The pelvis of a test dummy, ballasted to between 50 and 100 kg, needs a core that joins both legs to the spine and takes a blow to the lower back of up to 40 kN.

X is sideways and Y backward from the spine's axis. Twelve a year.

- Below: two steel leg bars, 30 × 50 mm, centred at X ±71.9, each with M10 threads at Y ±14. They are bolted from above.
- Above: a lumbar column, 100 mm across, with four M8 threads on an 80 mm circle. It is bolted from below.
- A waist cover above, on M5 screws at X ±54, Y ±36.
- Behind, 54.7 mm from the axis: a force sensor 28 mm square inside a steel cap 58 mm across, both drawn down by one central M8 screw. The sensor's full range moves it only about 2 µm.
- In front: a data logger on M4 screws at X ±38.
- The surrounding shell is oval. Its top opening, through which the core is lowered, leaves 214 mm of width at the axis and about 180 mm at 55 mm behind it.

Screws come from four sides and the blow is heavy, so I keep it solid: S235 bright bar, sawn to 172 × 100 × 45 mm, then drilled, counterbored and tapped.

The height of 45 mm supports the whole sensor, with 8.5 mm to spare above and below. The cap is larger and overhangs a little. Its supported rim is about 1,360 mm², so 40 kN presses with 29 MPa.

A sensor that moves 2 µm cannot sit on plating. A flat 64 mm wide and 0.3 deep is ground across the back and left bare; the rest is zinc plated. The M8 thread in it is 16 mm deep.

The M10 heads are sunk from above, beside the lumbar column, so the hips can be unbolted with the spine in place. The M8 heads are sunk from below. The block reaches 55 mm back, where the sensor's seat is fixed, and 45 forward, which leaves 6.5 mm of metal outside the waist cover's threads.

CAD program (CadQuery, mm):

```python
"""Hip block."""

import math
import cadquery as cq

BASE_T = 30
SLEW_H = 16
DISC_T = 10
DISC_TOP = BASE_T + SLEW_H + DISC_T
SOLE_T = 10
ANKLE_X = 101
LEG_LEAN = 2
HIP_BOLTS = 14
HIP = (172, 100, 45)
HIP_BACK = 55
HIP_Z = 900
LUMBAR_PCD = 80
WAIST_SCREW = (54, 36)
SEAT_W, SEAT_DEPTH = 64, 0.3  # a ground flat, left bare, on the block's back under the force sensor and its cap
BOTH = (-1, 1)
PITCH = {3: 0.5, 4: 0.7, 5: 0.8, 6: 1, 8: 1.25, 10: 1.5, 12: 1.75}
CORE = {3: 2.5, 4: 3.3, 5: 4.2, 6: 5, 8: 6.8, 10: 8.5, 12: 10.2}
CLEAR = {3: 3.4, 4: 4.5, 5: 5.5, 6: 6.6, 8: 9, 10: 11, 12: 13.5}
CAP_HEAD = {3: 5.5, 4: 7, 5: 8.5, 6: 10, 8: 13, 10: 16}


def sin(angle):
    return math.sin(math.radians(angle))


def cos(angle):
    return math.cos(math.radians(angle))


def grid(a, b):
    return [(u * a, v * b) for u in BOTH for v in BOTH]


def tapped(face, points, d, depth):
    """Blind threads, drilled three pitches deeper."""
    return (
        face.pushPoints(points)
        .hole(d, depth)
        .pushPoints(points)
        .hole(CORE[d], depth + 3 * PITCH[d])
    )


def counterbored(points, d):
    return points.cboreHole(CLEAR[d], CAP_HEAD[d] + 1.5, d + 0.5)


LEG_FOOT = DISC_TOP + SOLE_T
LEG_L = (HIP_Z - LEG_FOOT) / cos(LEG_LEAN)
HIP_X = ANKLE_X - LEG_L * sin(LEG_LEAN)
LOGGER_SCREWS = 38
HIP_FRONT = HIP_BACK - HIP[1]

wide, deep, high = HIP
part = cq.Workplane("XY", origin=(0, HIP_FRONT, 0)).box(wide, deep, high, centered=(True, False, False))
part = counterbored(part.faces(">Z").workplane(origin=(0, 0, 0)).pushPoints(grid(HIP_X, HIP_BOLTS)), 10)
part = counterbored(part.faces("<Z").workplane(origin=(0, 0, 0)).polarArray(LUMBAR_PCD / 2, 45, 360, 4), 8)
part = tapped(part.faces(">Z").workplane(origin=(0, 0, 0)), grid(*WAIST_SCREW), 5, 11)

seat = cq.Workplane("XY", origin=(0, HIP_BACK - SEAT_DEPTH, 0)).box(
    SEAT_W, SEAT_DEPTH, high, centered=(True, False, False)
)
part = part.cut(seat)
part = tapped(part.faces(">Y[-2]").workplane(origin=(0, 0, high / 2)), [(0, 0)], 8, 16)
part = tapped(
    part.faces("<Y").workplane(origin=(0, 0, high / 2)), [(s * LOGGER_SCREWS, 0) for s in BOTH], 4, 9
)

result = part
```
